Two of these close the top and bottom of a sliding clamp on an easel's mast.

- Clamp body: 57.2 mm wide, 47.6 mm deep, outer corners of 6 mm radius; depths below are from its front
- Mast: 41.3 mm wide, its front face 28.75 mm deep; it passes through and is guided sideways here, with 0.3 mm of play a side
- Behind the mast a rib and two cheeks, 35.5 mm wide in all, must also pass
- A loose pressure plate, 6.35 mm thick, lies against the mast's front and must not fall out
- The lower one carries a 50 × 22 mm felt that rests on the picture's top edge
- Hand pressure only; 600 a year

Each end is a guide, a retainer and a lid, and all three can be had from one flat plate. It is laser-cut from 1.9 mm mild steel to the body's outline and welded on.

A 41.9 mm wide opening gives the mast its 0.3 mm a side. It runs out through the back edge, so the rib and the cheeks pass too. Its front edge lies 0.6 mm ahead of the mast, which leaves the plate covering nearly all of the pressure plate's thickness and keeps that captive.

The solid part in front is 28 mm deep, enough for the 22 mm felt. The same piece serves at top and bottom.

CAD program (CadQuery, mm):

```python
"""Clamp end.

The origin is the centre of the body's outline, on the plate's underside, and y points back;
the body's front, from which the brief gives depths, is at y = -CLAMP_D / 2.
MAST_FRONT, MAST_BACK and CLAMP_Y are measured back from the front of the easel's uprights.
"""

import cadquery as cq

INCH = 25.4  # tube, bar and sheet come in inch sizes
THIN = 1.9
PLAY = 0.3  # a side, on sliding members
MAST_W = 13 / 8 * INCH
MAST_T = 5 / 8 * INCH
MAST_FRONT = -3
MAST_BACK = MAST_FRONT + MAST_T
CLAMP_W = 2.25 * INCH
CLAMP_D = 15 / 8 * INCH
CLAMP_WALL = 3
CLAMP_Y = MAST_BACK + CLAMP_WALL - CLAMP_D / 2
ON_BASE = (True, False, False)


def plate(w, h, r, thickness):
    return (
        cq.Workplane("XY")
        .box(w, h, thickness, centered=(True, True, False))
        .edges("|Z")
        .fillet(r)
    )


notch = (
    cq.Workplane("XY")
    .box(MAST_W + 2 * PLAY, CLAMP_D, THIN, centered=ON_BASE)
    .translate((0, MAST_FRONT - CLAMP_Y - 2 * PLAY, 0))
)
end = plate(CLAMP_W, CLAMP_D, 2 * CLAMP_WALL, THIN).cut(notch)

result = end
```
